A small toy robot doubles as a screwdriver: a child turns it head down to drive the set's big screws. This is its front half. Datum: ground under its middle, z up, face toward −y, mm.

1. The back half meets it at y 0, with 2.2 holes for locating pins at z 7.4 and 18.6. The two are cemented.
2. The screws have a six-lobed recess: core radius 4.2, lobes of radius 1.9 on a 3.5 radius, 7.1 deep. Under it is a guide hole about 7.4 across, 9.4 deep.
3. Side tracks sit against x ±6.5 up to z 14.3, and ±9.6 above. Each has a bore 3.8 across and 3.6 deep at z 10. Small wheels turn between tracks and hips.
4. Torque: 0.8 N m, shared with the back half.
5. It should have a face. 50,000 a year.

The bit has to come out of the mould with the rest of the half, which is drawn forward from the seam. Its lobes would undercut, so their flanks are filled at the sides.

The lobes are 0.35 mm smaller in radius than the recess's and sit 0.2 mm further in, for easy entry. They are 6.5 mm long. A six-sided point, 6 mm across flats, goes ahead to z 47, enters the recess first and then centres in the guide hole. The joined bit has a core of 7.7 mm round a 4 mm hollow. At 0.8 N m it sees 800 × 3.85 / 320 = 9.6 MPa, if the cement holds.

ABS, injection moulded, with side walls of 1.5 mm. The hips are 13 mm wide and the chest 19 mm, which fits the step in the tracks. Half pegs of 3.6 mm carry the tracks. Two posts end in 2 mm pins that line up the halves, so that the bit's lobes match across the seam. A visor is sunk 0.5 mm into the face.

The part in CadQuery (millimetres):

```python
"""Robot front."""

import math
import cadquery as cq

WALL = 1.8
DRAFT = 1
LOBE_CORE_R, LOBE_R = 4.2, 1.9
DOWEL_D, DOWEL_L, DOWEL_POST_D = 2, 2.5, 4.2  # pins that locate cemented halves


def oblong(length, width, radius):
    """A rectangle with rounded corners."""
    return cq.Sketch().rect(length, width).vertices().fillet(radius)


def turned(*corners):
    """Revolves corners (radius, height) about the z axis."""
    return cq.Workplane("XZ").polyline(corners).close().revolve(360, (0, 0, 0), (0, 1, 0))


ROBOT_HIPS, ROBOT_CHEST, ROBOT_HEAD = (13, 17, 2, 18), (19, 16, 14.5, 24), (16, 13, 25.5, 35)  # wide, deep, from, to
ROBOT_NECK_D, SHANK_TOP, BIT_TOP, POINT_FLATS = 9.5, 41.5, 47, 6
BIT_PLAY, BIT_PITCH_R = 0.35, 3.3  # the lobes that drive a screw's recess
ROBOT_WALL, ROBOT_DOWELS, TRACK_Z, TRACK_PEG_D = 1.5, (7.4, 18.6), 10, 3.6

robot = cq.Workplane("XY", origin=(0, 0, ROBOT_CHEST[3] - 1)).circle(ROBOT_NECK_D / 2).extrude(4)
for size, radius in ((ROBOT_HIPS, 2), (ROBOT_CHEST, 2), (ROBOT_HEAD, 4.5)):
    wide, deep, low, high = size
    block = (
        cq.Workplane("XZ", origin=(0, 0, (low + high) / 2))
        .placeSketch(oblong(wide, high - low, radius))
        .extrude(deep / 2, taper=DRAFT)
        .faces("<Y")
        .edges()
        .chamfer(0.8)
    )
    robot = robot.union(block)

# the lobed bit, with its flanks filled so that they draw
root = ROBOT_HEAD[3] - 1
x, y = BIT_PITCH_R * math.cos(math.radians(60)), BIT_PITCH_R * math.sin(math.radians(60))
flank = x + LOBE_R - BIT_PLAY
right = [(flank - 0.05, -y), (flank + 0.15, 0), (flank - 0.05, y)]
left = [(-px, py) for px, py in reversed(right)]
bit = (
    cq.Workplane("XY", origin=(0, 0, root))
    .circle(LOBE_CORE_R - BIT_PLAY)
    .extrude(BIT_TOP - root)
    .polarArray(BIT_PITCH_R, 0, 360, 6)
    .circle(LOBE_R - BIT_PLAY)
    .extrude(BIT_TOP - root)
    .polyline(right + left)
    .close()
    .extrude(BIT_TOP - root)
    .intersect(turned((0, 0), (6, 0), (6, SHANK_TOP - 1.8), (3.9, SHANK_TOP - 0.2), (0, SHANK_TOP)))
)

# its point, which finds the screw's guide
point = (
    cq.Workplane("XY", origin=(0, 0, SHANK_TOP - 1))
    .polygon(6, POINT_FLATS / math.cos(math.radians(30)))
    .extrude(BIT_TOP - SHANK_TOP + 1)
    .edges("|Z")
    .fillet(0.7)
    .intersect(
        turned((0, SHANK_TOP - 1), (5, SHANK_TOP - 1), (5, BIT_TOP - 2.4), (2.8, BIT_TOP - 0.1), (0, BIT_TOP))
    )
)

track_pegs = (
    cq.Workplane("YZ", origin=(0, 0, TRACK_Z))
    .circle(TRACK_PEG_D / 2)
    .extrude(ROBOT_HIPS[0] / 2 + 3.6, both=True)
)

# only the half toward -y stays
robot = (
    robot.union(bit)
    .union(point)
    .union(track_pegs)
    .cut(cq.Workplane("XY").box(40, 20, 60, centered=(True, False, False)))
)

for wide, deep, low, high in (ROBOT_HIPS, ROBOT_CHEST, ROBOT_HEAD):
    hollow = (
        cq.Workplane("XZ", origin=(0, 0, (low + high) / 2))
        .placeSketch(oblong(wide - 2 * ROBOT_WALL, high - low - 2 * ROBOT_WALL, 3 if wide == ROBOT_HEAD[0] else 1))
        .extrude(deep / 2 - WALL, taper=DRAFT)
    )
    robot = robot.cut(hollow)
robot = robot.cut(
    turned((0, ROBOT_CHEST[3] - 3), (2, ROBOT_CHEST[3] - 3), (2, SHANK_TOP - 2), (0, SHANK_TOP - 1))
)

for z in ROBOT_DOWELS:
    seat = cq.Workplane("XZ", origin=(0, 0, z))
    robot = robot.union(seat.circle(DOWEL_POST_D / 2).extrude(ROBOT_CHEST[1] / 2 - 1, taper=-0.6))
    robot = robot.union(cq.Workplane("XZ", origin=(0, 0, z)).circle(DOWEL_D / 2).extrude(-DOWEL_L))

wide, deep, low, high = ROBOT_HEAD
visor = (
    cq.Workplane("XZ", origin=(0, -deep / 2, (low + high) / 2))
    .placeSketch(oblong(wide - 2.8, high - low - 2.8, 3))
    .extrude(-0.5)
)

result = robot.cut(visor)
```
